- This spring presses one copper contact finger at both ends, onto a fixed neck and onto a moving cylinder. Each end should give 20 to 40 N.
- Heights are from the finger's flat back, which is 5 mm wide. Two lugs on it, 33 mm apart and 1.2 mm high, hold the spring lengthwise.
- A round shield covers the ring of fingers. Its bore lies 2 mm above the back and bears on the spring's middle.
- The shield is slid on endways over the free springs, before the cylinder is in: first its thread passes, 2.75 mm above the back, then a cone narrows to the bore.
- Beside the middle, finger and spring pass through a slot 5.3 mm wide.
- One end of the finger moves about 0.5 mm when the cylinder leaves, 10,000 times in its life.
- Surroundings: warm SF6 with traces of arc products.
- 48 per pole, 144,000 a year.

Only 2 mm of height is free, too little for a coil, so this is a leaf bent in the middle. The crest bears on the shield and the two ends on the finger, close to its contact pads.

It is stamped from hard 301 strip, 0.8 mm thick and 5 mm wide, which resists corrosion and passes the 5.3 mm slot. The legs are 16 mm long, so the leaf measures 32 mm between lugs 33 mm apart.

Each leg is bent to 7 degrees and flattens to about 4 under the shield. Its end then gives 16 × (sin 7° − sin 4°) = 0.83 mm. The force is 3 × 190,000 × 0.213 × 0.83 / 16³ = 25 N an end, and the stress at the bend 25 × 16 / 0.533 = 750 MPa, which hard strip bears.

Free, the leaf stands 2.7 mm high. The shield's thread is round and leaves only 2.67 mm over the leaf's edges, but with no cylinder in place the finger's middle can sink about 0.25 mm, so the leaf passes. The inside bend radius of 6 mm keeps hard strip from cracking.

The model, in build123d:

```python
"""Finger spring, drawn as the shield presses it, its legs at 4 degrees. It is made with them at 7.

Height is along X, from the finger's back; length is along Z.
"""

from math import cos, radians, sin
from build123d import *

LEAF_T = 0.8
LEAF_W = 5
LEAF_LEG = 16
LEAF_ANGLE = 4
LEAF_BEND = 6


def outline(rows):
    """A face through the rows' corners, rounded where a row gives a radius."""
    with BuildSketch() as face:
        with BuildLine():
            Polyline(*[row[:2] for row in rows], close=True)
        make_face()
        for u, v, radius in (row for row in rows if len(row) == 3):
            fillet(face.vertices().sort_by_distance((u, v, 0))[0], radius)
    return face.sketch


c, s = cos(radians(LEAF_ANGLE)), sin(radians(LEAF_ANGLE))
rise, span = LEAF_LEG * s, LEAF_LEG * c
rows = [(0, span), (rise, 0, LEAF_BEND), (0, -span), (LEAF_T * c, -span - LEAF_T * s), (rise + LEAF_T / c, 0, LEAF_BEND + LEAF_T), (LEAF_T * c, span + LEAF_T * s)]
with BuildPart() as leaf:
    extrude(Plane.XZ * outline(rows), LEAF_W / 2, both=True)

result = leaf.part
```
